This is the top cover of a six-rotor drone's central hub. It keeps rain and dust (IP65) off the electronics, outdoors, for years. Heights count from the arm plane, and the nose points to +y.

- The hub's rim lies at 27 mm and carries a foam gasket that works at 2 mm thickness. A quarter of the rim's outline runs through (166, 30), (136, 65), (125, 113), (104, 132), (62, 156) and (42, 165); the rest mirrors it.
- Eight posts with M3 threads stand at (±40, ±141) and (±121.5, ±71). Their tops are at 20 mm, but at 26 mm for the two at (±40, 141).
- Post positions may differ from the cover's by 0.93 mm over the longest distance, 293 mm.
- Keep clear of a 50 x 72 mm box in the centre, up to 62 mm, a 48 mm disc at (0, 88), up to 58 mm, and two 28 x 44 mm boxes at (±20, -80), up to 57 mm. Six arm sockets, one every 60 degrees from +x, also stand above the rim: 47 mm wide, from 97 to 153 mm out from the centre, up to 35 mm with their screw heads.
- It must fit one way round only.
- 1,000 a year.

Rain, sun and a thousand a year point to a moulding in ASA, which weathers well without paint. The wall is 2.2 mm, or 2 mm in the visor, and the skirt has 2 degrees of draft so that the part leaves the mould straight upward. The skirt follows the hub's outline and ends at 29 mm, which squeezes the gasket to its 2 mm. At the nose a visor comes down to the arm plane.

At the nose the skirt keeps to the hub's outline down to 31 mm and steps out to the visor only there, over a ledge 2 mm thick. If it stood out with the visor all the way up, the two would make one wall 4.65 mm thick and some 10 mm high above the gasket, which would sink and cool slowly. The visor clears the rim by 0.65 mm, because a cover that is 0.93 mm short over 293 mm lies 0.93 x 165 / 293 = 0.52 mm too far in at the nose. With a gap of only 0.26 mm the two could overlap by about 0.25 mm.

Eight bosses reach down to the posts. Two end 6 mm higher, so the canopy cannot seat back to front.

The far screws lie 293 mm apart and may be 0.93 mm out. Each screw therefore floats 0.5 mm: a 5.5 mm head in a 6.5 mm well, and a shank waisted to 2.2 mm in a 3.2 mm hole. A 4.2 mm recess under the hole gives the thread the same freedom. The hole stays small enough for an O-ring under the head to cover it.

The model, in CadQuery:

```python
"""Canopy."""

import math
import cadquery as cq

ARMS = 6
ARM_STEP = 360 / ARMS
DRAFT = 0.6  # ribs, pins and seats
SNUG_M3 = 3.2
RIM_Z = 27
FACE_R = 166
SIDE_FACE, SLANT_FACE = 30, 24  # half widths of the faces that the arms leave
NOTCH, SHOULDER, END = (136, 65), (125, 113), (42, 165)
POSTS = [(sx * x, sy * y) for x, y in ((40, 141), (121.5, 71)) for sx in (1, -1) for sy in (1, -1)]
POST_Z = 20
POST_KEY = 6  # the two posts in the nose stand higher, so that the canopy seats one way only
POST_TOPS = [(x, y, POST_Z + POST_KEY * (y == POSTS[0][1])) for x, y in POSTS]
CANOPY_ROWS = [
    (-180, 29, (70, 27), (92, 22), 18, 12),
    (-141, 54, (73, 50), (96, 37), 30, 22),
    (-100, 73, (77, 67), (102, 45), 37, 28),
    (-55, 84, (82, 77), (108, 52), 43, 33),
    (0, 87, (87, 79), (113, 56), 48, 37),
    (55, 83, (91, 74), (116, 56), 50, 40),
    (100, 72, (92, 63), (116, 53), 48, 38),
    (141, 54, (91, 50), (114, 46), 42, 34),
    (180, 32, (89, 30), (112, 28), 26, 22),
]
SKIRT_X, FLANK_STATIONS = (138, 180), [0, 16, 32, 57, 99]
CANOPY_WALL, CANOPY_DRAFT, CANOPY_EDGE_R, RIDGE_R = 2.2, 2, 2.5, 5
GASKET_GAP = 2
SKIRT_Z = RIM_Z + GASKET_GAP
VISOR_T, VISOR_Z, VISOR_HALF = 2, 0, (50, 62)
VISOR_GAP = 0.6  # keeps the visor off the rim when the posts are as far out as they may be
CANOPY_FILLET = CANOPY_WALL / 2
CANOPY_WELL_D, CANOPY_WELL_DRAFT = 6.5, 0.5  # the wells take an M3 head and its float
CANOPY_RECESS, CANOPY_WELL_FLOOR = (4.2, 5), 7.5  # diameter and depth; the head's seat over the post


def sin(angle):
    return math.sin(math.radians(angle))


def cos(angle):
    return math.cos(math.radians(angle))


def tan(angle):
    return math.tan(math.radians(angle))


def four_ways(quarter):
    """A closed outline from its first quarter, which runs anticlockwise."""
    half = [*quarter, *[(-x, y) for x, y in reversed(quarter)]]
    return [*half, *[(-x, -y) for x, y in half]]


def flat(points, z=0):
    return cq.Wire.makePolygon([cq.Vector(x, y, z) for x, y in points], close=True)


def peg(d, start, end, draft=DRAFT):
    """A boss or core pin on z, d across at start, that narrows towards end."""
    profile = [(0, start), (d / 2, start), (d / 2 - abs(end - start) * tan(draft), end), (0, end)]
    return cq.Workplane("XZ").polyline(profile).close().revolve(360, (0, 0), (0, 1))


def on_posts(body):
    """A copy of the body on top of each post."""
    return cq.Workplane("XY").pushPoints(POST_TOPS).eachpoint(lambda loc: body.val().moved(loc), True)


def hub_outline(pull=0, nose=0):
    """The hub's plan, with its corners drawn in towards the centre; the nose's four may stand out."""
    slant = [(FACE_R * cos(ARM_STEP) + way * SLANT_FACE * sin(ARM_STEP), FACE_R * sin(ARM_STEP) - way * SLANT_FACE * cos(ARM_STEP)) for way in (1, -1)]
    corners = four_ways([(FACE_R, SIDE_FACE), NOTCH, SHOULDER, *slant, END])
    pulls = [pull - nose * (y > slant[0][1]) for x, y in corners]
    return [(x * (1 - p / math.hypot(x, y)), y * (1 - p / math.hypot(x, y))) for p, (x, y) in zip(pulls, corners)]


def canopy_body(depth=0):
    """The canopy's outer body, or what lies so deep inside it."""
    sections = []
    for y, crown, (ridge_x, ridge_z), (valley_x, valley_z), shoulder, edge in CANOPY_ROWS:
        def points(corners, way=1):
            return [cq.Vector(way * x, y, z - depth) for x, z in corners]

        ridge = (ridge_x - 0.35 * depth, ridge_z)
        flank = [ridge, ((ridge_x + valley_x) / 2 - 0.6 * depth, 0.4 * ridge_z + 0.6 * valley_z), (valley_x - 0.3 * depth, valley_z), (SKIRT_X[0], shoulder), (SKIRT_X[1], edge)]
        top = cq.Edge.makeSpline(points([(-ridge[0], ridge_z), (0, crown), ridge]), parameters=[-1, 0, 1])
        left, right = [cq.Edge.makeSpline(points(flank, way), parameters=FLANK_STATIONS) for way in (-1, 1)]
        base = [right.endPoint(), cq.Vector(SKIRT_X[1], y, VISOR_Z - 10), cq.Vector(-SKIRT_X[1], y, VISOR_Z - 10), left.endPoint()]
        sections.append(cq.Wire.assembleEdges([left, top, right, *[cq.Edge.makeLine(a, b) for a, b in zip(base, base[1:])]]))
    skirt = [flat(hub_outline(depth + (z - SKIRT_Z) * tan(CANOPY_DRAFT)), z) for z in (VISOR_Z, 100)]
    body = cq.Workplane(obj=cq.Solid.makeLoft(sections)).intersect(cq.Workplane(obj=cq.Solid.makeLoft(skirt, True)))
    if depth in (0, CANOPY_WALL):
        ridges = body.faces(">Z").edges().sort(lambda edge: edge.Length()).vals()[-2:]
        body = body.newObject(ridges).fillet(RIDGE_R - depth)
        roof = body.faces().filter(lambda face: face.normalAt().z > 0.3)
        walls = body.faces().filter(lambda face: abs(face.normalAt().z) < 0.1).edges().vals()
        rim = [edge for edge in roof.edges().vals() if any(edge.isSame(other) for other in walls)]
        body = body.newObject(rim).fillet(CANOPY_FILLET if depth else CANOPY_EDGE_R)
    return body


def visor_zone():
    """Where the canopy comes down over the hub's nose."""
    low, high = VISOR_HALF
    return (
        cq.Workplane("XZ", origin=(0, FACE_R + 60, 0))
        .polyline([(-low, VISOR_Z), (low, VISOR_Z), (high, SKIRT_Z), (-high, SKIRT_Z)])
        .close()
        .extrude(100)
    )


outside, skin, room = canopy_body(), canopy_body(CANOPY_WALL / 2), canopy_body(CANOPY_WALL)
crown = max(row[1] for row in CANOPY_ROWS)
bosses = skin.intersect(on_posts(peg(CANOPY_WELL_D + 3.3, 0, crown, -DRAFT)))
# The visor hangs from a ledge over the gasket. All corners but the nose's lie inside the skirt, so that the ledge runs out into its wall.
visor_out = VISOR_GAP + VISOR_T
visor = cq.Workplane(obj=cq.Solid.makeLoft([flat(hub_outline(visor_out + (z - SKIRT_Z) * tan(CANOPY_DRAFT), nose=2 * visor_out), z) for z in (VISOR_Z, SKIRT_Z + VISOR_T)], True))
behind_visor = (
    cq.Workplane(obj=cq.Solid.makeLoft([flat(hub_outline(-VISOR_GAP - (SKIRT_Z - z) * tan(CANOPY_DRAFT)), z) for z in (VISOR_Z - 1, SKIRT_Z)], True))
    .edges(">Z")
    .fillet(CANOPY_FILLET)
)
below = (
    cq.Workplane("XY", origin=(0, 0, VISOR_Z - 1))
    .box(400, 400, SKIRT_Z - VISOR_Z + 1, centered=(True, True, False))
    .cut(visor_zone())
    .union(behind_visor)
)
canopy = outside.union(visor).cut(below).cut(room).union(bosses)
canopy = canopy.faces("%CONE").edges("%BSPLINE").fillet(CANOPY_FILLET)
canopy = (
    canopy.cut(on_posts(peg(CANOPY_WELL_D, CANOPY_WELL_FLOOR, crown, -CANOPY_WELL_DRAFT)))
    .cut(on_posts(peg(SNUG_M3, 0, CANOPY_WELL_FLOOR, 0)))
    .cut(on_posts(peg(CANOPY_RECESS[0], 0, CANOPY_RECESS[1])))
)

result = canopy
```
